Air at 6.3 bar fills the bore in the foot of a hammer's grip, and this removable closure must seal it and back up the throttle's spring. Measured up from the foot, the hole is tapped M16 × 1.5 to 22.5 mm, with a 21.5 mm spot face 1.1 mm deep for a copper ring 16 × 20 × 1.5 mm, and air enters from the side at about 29 mm, which must stay open. The spring is 9.5 mm across and 40 mm long when free; it should be about 31 mm long between this closure and the valve's underside at 36.3 mm, pushes with up to 17 N, and is slender enough to need guiding. It is exposed to wet and knocks, must come out with a common spanner, and 3,000 are made a year.

The spring has to start low and be held upright, so the plug is hollow. A pocket 10 mm wide and 14 mm deep in a 20 mm stud puts the spring's foot 5.6 mm up the hole. The spring is then 30.7 mm long, and nearly half of it is guided. The stud ends at 19.6 mm, well below the air's entry.

Air pushes on the plug with about 130 N, which is little for an M16 thread. A 21 mm flange clamps the copper ring. The hammer's blows could still shake the plug loose, so its thread gets a medium-strength thread locker, which a spanner can break. A 3 mm relief under it lets the thread finish cleanly, and the pocket's floor lies above the relief, so the neck there is solid.

The hexagon is 17 mm across flats and 6.5 mm high. All of this is turning and simple milling, so I choose free-cutting 11SMnPb30, zinc plated 8 µm against wet.

The part in CadQuery (millimetres):

```python
"""Throttle plug, stud up. z = 0 is the flange's sealing face, 0.4 mm below the foot of the grip."""

import cadquery as cq

RELIEF_W = 3
PLUG_AF = 17
PLUG_CORNERS_D = 19.2
PLUG_HEX_L = 6.5
PLUG_FLANGE_D = 21
PLUG_FLANGE_T = 2.5
PLUG_THREAD_D = 16
PLUG_L = 20
POCKET_D = 10
POCKET_DEPTH = 14


def half_section(points):
    """Half the section of a round piece, from (diameter, z) corners."""
    return cq.Workplane("XZ").polyline([(d / 2, z) for d, z in points]).close()


def stud(d, length):
    """Corners of a fine-threaded stud on z = 0, with its relief and lead-in."""
    return [(d - 2.2, 0), (d - 2.2, RELIEF_W), (d, RELIEF_W), (d, length - 1), (d - 2, length)]


PLUG_END = -PLUG_FLANGE_T - PLUG_HEX_L
PLUG = [(PLUG_AF - 0.5, PLUG_END), (PLUG_CORNERS_D, PLUG_END + 0.8), (PLUG_CORNERS_D, -PLUG_FLANGE_T), (PLUG_FLANGE_D, -PLUG_FLANGE_T), (PLUG_FLANGE_D, 0), *stud(PLUG_THREAD_D, PLUG_L)]

plug = half_section(
    [(0, PLUG_END), *PLUG, (POCKET_D, PLUG_L), (POCKET_D, PLUG_L - POCKET_DEPTH), (0, PLUG_L - POCKET_DEPTH)]
).revolve(360, (0, 0, 0), (0, 1, 0))

hex_cutter = (
    cq.Workplane("XY")
    .workplane(offset=PLUG_END)
    .circle(PLUG_FLANGE_D)
    .polygon(6, PLUG_AF, circumscribed=True)
    .extrude(PLUG_HEX_L)
    .rotate((0, 0, 0), (0, 0, 1), 30)
)

result = plug.cut(hex_cutter)
```
